A press screw stands upright in a base plate, and springs push it up with up to 7 kN. Something at its lower end has to hold it down against a needle thrust bearing, and turn with it.

From the bearing's lower face as datum: the bearing's washer is 35 outside and 20 inside. The screw's journal, 20 across, ends 2 mm below the datum and has an M8 thread. Shims of 10 x 16 mm, 1 mm thick in the usual case, go between the journal's end and your part to set the springs. The bench lies 17 mm below the datum, and the whole screw sinks another 2 mm under load. 300 a year.

The part is a thick washer, turned from C45 bar and blackened. It is 35 mm across, like the bearing's washer, and 8 mm thick.

A recess 20.2 mm wide and 3 mm deep takes the journal's last 2 mm and 1 mm of shims. It centres the washer, and the screw clamps it hard on the shims, so their thickness alone sets the springs. Round the recess, 641 mm² bear on the bearing: 11 MPa at 7 kN.

Under the recess 5 mm of steel remain. In shear at the recess's edge that is 317 mm², or 22 MPa. It also just holds the 4.5 mm deep countersink for the M8 screw. The sunk head adds nothing below, so the bench is still 7 mm away when the screw has sunk.

The model, in OpenSCAD:

```openscad
// End washer, drawn upside down. z = 0 bears on the thrust bearing and z runs down toward the bench; the recess takes the shims and the screw's end.

$fn = 96;

THRUST_D = 35;
END_WASHER_T = 8;
END_RECESS = [20.2, 3];  // diameter, depth
SCREW = 8;
CLEAR = 9;  // clearance hole of the M8 screw
SUNK = 2.24;  // head of a countersunk screw, in diameters
EDGE = 0.5;

module end_washer() {
    outer_r = THRUST_D / 2;
    recess_r = END_RECESS[0] / 2;
    hole_r = CLEAR / 2;
    head_r = SUNK * SCREW / 2;
    sink = head_r - hole_r;  // depth of the 90 degree countersink

    rotate_extrude()
        polygon([
            [recess_r, 0],
            [outer_r, 0],
            [outer_r, END_WASHER_T - EDGE],
            [outer_r - EDGE, END_WASHER_T],
            [head_r, END_WASHER_T],
            [hole_r, END_WASHER_T - sink],
            [hole_r, END_RECESS[1]],
            [recess_r, END_RECESS[1]]
        ]);
}

end_washer();
```
